Design the cover that closes the short side of a machine base between deck and top rail, to keep feet and brooms away from the hoses inside.

Take the middle of the opening as datum. The opening is 1,100 mm wide and 340 mm high. On each side of it stands a 50 mm wide leg, with its outer face flush with the top rail, so the base is 1,200 mm over the legs. Each leg has two M5 threads on its centreline, at x = ±575 and y = ±136 mm. The base is welded, so expect those threads to be up to 0.7 mm out of place.

A 50 N push at the middle may move the cover by 15 mm at most. Nothing may stand out more than 8 mm from the legs. It comes off for service. Dry indoor use; 40 a year.

A flat sheet is enough, because the legs give it a flush seat at both ends. I make it 1,200 x 340 mm: it covers both legs and stops at the rail, so no edge overhangs the base.

Thickness follows from the push. Taken as a strip held at the screws, 1,150 mm apart, 3 mm steel gives 50 x 1,150³/(48 x 210,000 x 765) = 10 mm. A 2 mm sheet would give 33 mm, and would need folded edges to pass.

S235 is laser-cut with its four holes in one go and painted. The holes are 6.6 mm for M5 screws, which lets each thread be 0.8 mm out. The corners are rounded to 2 mm for the hands that lift it off.

The part in build123d (millimetres):

```python
"""Side panel."""

from build123d import *

SIDES = (-1, 1)  # either side of the middle
CLEAR = {4: 4.5, 5: 5.5, 6: 6.6, 8: 9, 10: 11, 12: 13.5}  # clearance holes, ISO 273 medium
BASE_L = 1200
BASE_H = 680
LEG = (50, 50, 4)
TOP_RAIL = (50, 80, 5)
LEG_TOP = BASE_H - TOP_RAIL[1]
DECK_Z, PANEL_T = 260, 3
PANEL_SCREWS = 272


def grid(dx, dy):
    return [(a * dx / 2, b * dy / 2) for a in SIDES for b in SIDES]


def circles(points, d):
    with Locations(*points):
        Circle(d / 2, mode=Mode.SUBTRACT)


w = BASE_L
h = LEG_TOP - DECK_Z
t = PANEL_T
corner = 2
holes = grid(BASE_L - LEG[0], PANEL_SCREWS)
d = CLEAR[6]

with BuildPart() as piece:
    with BuildSketch():
        RectangleRounded(w, h, corner)
        if holes:
            circles(holes, d)
    extrude(amount=t)

result = piece.part
```
